- Inside a steel beam, shares cooling water among six stations and passes each station's nitrogen from a valve above to a check valve below.
- Datum: x from the beam's middle; y from its front web's inner face; z from its floor's inner face. Stations at x ±80, ±240, ±400.
- Water: inlet G1/8 at the left end, x −491. Six hose tails G1/8 from below, at station −8, y 25.
- Gas: valves M5 from above and check valves M5 from below, at station +22, y 10.5.
- The web has holes at station +12, z 10.5: one round, 6.4 mm, at the third station from the left; the others slots that let a 6 mm pin slide 2 mm either way. Nuts 7.9 mm across stand 2 mm proud along that height, and the ends of their M4 screws up to 4 mm.
- Room: y 0 to 43, z up to 50.
- Water 0.3 bar, up to 40 °C, with copper and brass in the circuit. Storage 45 K from assembly temperature.
- 120 a year.

Copper and brass in the same water rule out aluminium, so the rail is rigid PVC. It is sawn from a 34 × 20 mm profile that already has its 8 mm water bore and a groove, then drilled and tapped in a jig.

It runs from x −491 to 440. Six G1/8 ports open upward into the bore, and both ends are tapped, one for the inlet and one for a plug. The gas ways cross the rail vertically in front of the bore, with 8 mm of PVC between gas and water. Each is threaded M5 for 8.5 mm from both faces.

The groove, 10 mm high and 5 deep, passes over the web's nuts and their screws' ends. In its floor are six M4 holes for shoulder screws.

PVC moves on steel by 0.06 mm per metre and kelvin. From the fixed third station to the last is 480 mm: 0.48 × 0.06 × 45 = 1.3 mm, within the slots' 2 mm.

The model, in FreeCAD:

```python
"""Supply rail. The brief's datum lies at x 0, y 351.5, z 569.5 of this program."""

import FreeCAD as App
import Part
from FreeCAD import Vector

PLATE = 1.5
PITCH_OF = {3: 0.5, 4: 0.7, 5: 0.8, 6: 1, 8: 1, 9.73: 0.907}
G18 = 9.73  # G1/8, ISO 228
WIDTH = 990
HALF = WIDTH / 2
PITCH = 160
STATIONS = [(k - 2.5) * PITCH for k in range(6)]
BORE = 8  # for the water
BEAM_Y = 350
BEAM_Z = 568
WATER_RAIL_W, WATER_RAIL_H, WATER_RAIL_END = 34, 20, 440
WATER_RAIL_GAP = 0.5
RAIL_GROOVE = (10, 5)
RAIL_PIN_X = 12
END_INSET = 4
WATER_X, WATER_Y = -8, 376.5
SUPPLY_FACE = BEAM_Z + PLATE + WATER_RAIL_GAP
SUPPLY_Z = SUPPLY_FACE + WATER_RAIL_H / 2
VALVE_X = 22
VALVE_Y = 362
X, Y, Z = Vector(1, 0, 0), Vector(0, 1, 0), Vector(0, 0, 1)


def facing(way, *points):
    """Places at these points with z along way."""
    return [App.Placement(Vector(*point), App.Rotation(Z, way)) for point in points]


def stations(way, x, y, z):
    return facing(way, *[(station + x, y, z) for station in STATIONS])


SUPPLY_PINS = stations(-Y, RAIL_PIN_X, BEAM_Y, SUPPLY_Z)  # shoulder screws through the web
COLD_BARBS = stations(-Z, WATER_X, WATER_Y, SUPPLY_FACE)
CHECK_VALVES = stations(-Z, VALVE_X, VALVE_Y, SUPPLY_FACE)
END_BARBS = facing(-X, (END_INSET - HALF, WATER_Y, SUPPLY_Z))
RAIL_PLUGS = facing(X, (WATER_RAIL_END, WATER_Y, SUPPLY_Z))
VALVES = stations(Z, VALVE_X, VALVE_Y, SUPPLY_Z + WATER_RAIL_H / 2)


def slab(width, height, x0, x1, radius, y, z):
    """A bar along x, centred on y and z, with its long edges rounded."""
    box = Part.makeBox(x1 - x0, width, height, Vector(x0, y - width / 2, z - height / 2))
    return box.makeFillet(radius, [e for e in box.Edges if e.BoundBox.XLength > 1])


def holes(places, d, depth):
    hole = Part.makeCylinder(d / 2, depth + 0.5, Vector(0, 0, -depth))
    return [hole.transformed(place.toMatrix()) for place in places]


def drilled(d, depth):
    """A blind hole that ends in the drill's point."""
    point = Part.makeCone(d / 2, 0, 0.3 * d, Vector(0, 0, -depth), -Z)
    return Part.makeCylinder(d / 2, depth, Vector(0, 0, -depth)).fuse(point)


def tapped(places, d, depth):
    thread = Part.makeCylinder(d / 2, depth, Vector(0, 0, -depth))
    drill = drilled(round(d - PITCH_OF[d], 1), depth + 3 * PITCH_OF[d])
    hole = thread.fuse(drill).removeSplitter()
    return [hole.transformed(place.toMatrix()) for place in places]


def in_groove(places):
    inset = App.Placement(Vector(0, 0, -PLATE - RAIL_GROOVE[1]), App.Rotation())
    return [place * inset for place in places]


SUPPLY_RAIL_TAPS = [(COLD_BARBS + END_BARBS + RAIL_PLUGS, G18, 10.5), (in_groove(SUPPLY_PINS), 4, 8)]
GAS_WAY_TAPS = (CHECK_VALVES + VALVES, 5, 8.5)


def water_rail(port, taps):  # rigid PVC, which neither corrodes beside copper and brass nor sweats
    start, z = port.Base.x, port.Base.z
    wide, deep = RAIL_GROOVE
    rail = slab(WATER_RAIL_W, WATER_RAIL_H, start, WATER_RAIL_END, 2, BEAM_Y + PLATE + WATER_RAIL_W / 2, z)
    rail = rail.cut(slab(2 * deep, wide, -HALF, HALF, 1, BEAM_Y + PLATE, z))
    rail = rail.cut(Part.makeCylinder(BORE / 2, WIDTH, Vector(-HALF, WATER_Y, z), X))
    for tap in taps:
        rail = rail.cut(tapped(*tap))
    return rail


rail = water_rail(END_BARBS[0], SUPPLY_RAIL_TAPS)
rail = rail.cut(holes(*GAS_WAY_TAPS))
rail = rail.cut(holes(VALVES, 5 - PITCH_OF[5], WATER_RAIL_H))

result = rail
Part.show(result)
```
